A plate gripper has two jaws, driven oppositely by one pinion. Design the rack that joins a jaw to it; 20 a year. Origin: centre of the jaw slide's top face, x outward, y up, z away from the slide.

- **Slide:** 28.9 x 20 mm, four M3 threads on 10 x 15 mm. Its upper side, y = 10, is the datum.
- **Pinion:** module 0.5, 48 teeth, 5 wide from z = 0. Its axis is at y = 0 and travels from x = −21.8 to −49.8.
- **Second rack:** identical, turned 180° about the pinion's axis; the two pass each other.
- **Finger mount:** x = −9 to 17.6 and y = −12 to 12, on the rack's outer face, with two M3 screws into the slide and two 2.5 mm dowels at (0, ±4.5). Pockets 2 mm deep clear the other two screws.
- **Spring pin:** 2.5 mm, at (0, 13), pulled with up to 20 N.
- **Room:** y within ±16.5.

Peak tooth force is 60 N.

The pitch line lies 12 mm above the pinion's axis. A slim toothed bar therefore runs inward at y = 11.5 to 16, from a head 17 mm wide that sits on the slide. The head ends at y = −11, so the other rack's teeth pass it with 0.5 mm to spare. They don't clear the finger mount on it: 0.5 mm of their height runs behind the mount. A bar as thick as the head would have no gap there at z = 5, and would rub or catch as the jaws close. So the bar's outer face is lowered by 0.3 mm, to z = 4.7, from x = −10.5 to the bar's end. The 25 tooth gaps run from x = −54.3 to −16.6 and cover the whole travel.

On the lowered bar a tooth sees about 60 / (4.7 x 0.5 x 0.4) = 64 MPa, which C45 carries easily. Outline, holes, lip and lowered face are milled, and the teeth are cut with a form cutter.

The 1.2 mm lip bears on the slide's datum side and sets the depth of mesh, which loose screw holes could not. Two diagonal M3 screws hold the rack by itself, sunk 1.5 mm so that their heads fit the mount's pockets. The other two holes pass the mount's screws. Dowels and spring pin are pressed in.

The model, in FreeCAD:

```python
"""Jaw rack. Lying flat, the middle of its slide at the origin. Its lip bears on the slide's datum side, which sets the mesh within 0.09"""

import FreeCAD as App
import Part
from FreeCAD import Vector
from math import pi, radians, tan

BACKLASH = 0.1
JAW_DOWEL = (2.5, 8)
JAW_Y = 26
JAW_SCREWS = (10, 15)
RACK_X = (45, 50)
JAW_SLIDE = (28.9, 20)
RACK_M, JAW_TEETH, RACK_LENGTH, RACK_BACK, RACK_HEAD = 0.5, 48, 55.5, 16, 8.5
DATUM_H, RACK_SINK, RACK_DOWELS = 1.2, 1.5, [(0, 4.5), (0, -4.5)]
BAR_GAP = 0.3  # between the toothed bar and the other jaw's finger mount
SPRING_PIN = (-61.5, 13)
SPRING_PIN_D = 2.5
RACK_PIN = (0, SPRING_PIN[1])
PRESS = 0.02
CLEARANCE = {2: 2.4, 2.5: 2.9, 3: 3.4, 4: 4.5, 5: 5.5, 6: 6.6, 8: 9}
CAP_HEAD = {2: 3.8, 2.5: 4.5, 3: 5.5, 4: 7, 5: 8.5, 6: 10, 8: 13}


def grid(dx, dy, about=(0, 0)):
    return [(about[0] + sx * dx / 2, about[1] + sy * dy / 2) for sx in (-1, 1) for sy in (-1, 1)]


def block(x, y, z):
    """A box between the given limits."""
    return Part.makeBox(x[1] - x[0], y[1] - y[0], z[1] - z[0], Vector(x[0], y[0], z[0]))


def span(size, middle=0):
    return middle - size / 2, middle + size / 2


def drilled(d, depth, at, points):
    return [Part.makeCylinder(d / 2, depth, Vector(x, y, at - depth)) for x, y in points]


def clear(m, depth, at, points):
    return drilled(CLEARANCE[m], depth, at, points)


def counterbored(m, depth, sink, at, points):
    d = CAP_HEAD[m] + (0.5 if m < 5 else 1)
    return drilled(d, sink, at, points) + clear(m, depth, at, points)


JAW_PITCH_R = RACK_M * JAW_TEETH / 2
RACK_SCREWS, MOUNT_SCREWS = grid(*JAW_SCREWS)[::3], grid(*JAW_SCREWS)[1:3]  # each takes two of a slide's four threads
RACK_GAPS = [-JAW_Y + pi * RACK_M * k for k in range(-18, 7)]

t, tip, root, lean = RACK_X[1] - RACK_X[0], JAW_PITCH_R - RACK_M, JAW_PITCH_R + 1.25 * RACK_M, tan(radians(20))
half = lambda y: pi * RACK_M / 4 + BACKLASH / 4 + (JAW_PITCH_R - y) * lean

points = [(-RACK_HEAD, 0.5 - tip), (RACK_HEAD, 0.5 - tip), (RACK_HEAD, RACK_BACK), (-RACK_LENGTH, RACK_BACK), (-RACK_LENGTH, tip)]
for x in RACK_GAPS:
    points += [(x - half(tip), tip), (x - half(root), root), (x + half(root), root), (x + half(tip), tip)]
points += [(-RACK_HEAD - 2, tip), (-RACK_HEAD, tip - 2)]
profile = Part.Face(Part.makePolygon([Vector(x, y, 0) for x, y in points + points[:1]]))

rack = profile.extrude(Vector(0, 0, t))
rack = rack.cut(block((-RACK_LENGTH - 1, -RACK_HEAD - 2), (tip - 1, RACK_BACK + 1), (t - BAR_GAP, t + 1)))  # the bar passes behind the other mount
rack = rack.fuse(block(span(2 * RACK_HEAD), (JAW_SLIDE[1] / 2, RACK_BACK), (-DATUM_H, 0))).removeSplitter()

holes = counterbored(3, t, RACK_SINK, t, RACK_SCREWS)
holes += clear(3, t, t, MOUNT_SCREWS)
holes += drilled(JAW_DOWEL[0] - PRESS, t, t, RACK_DOWELS)
holes += drilled(SPRING_PIN_D - PRESS, t + DATUM_H, t, [RACK_PIN])  # takes the spring's pin
for hole in holes:
    rack = rack.cut(hole)

result = rack.removeSplitter()
Part.show(result)
```
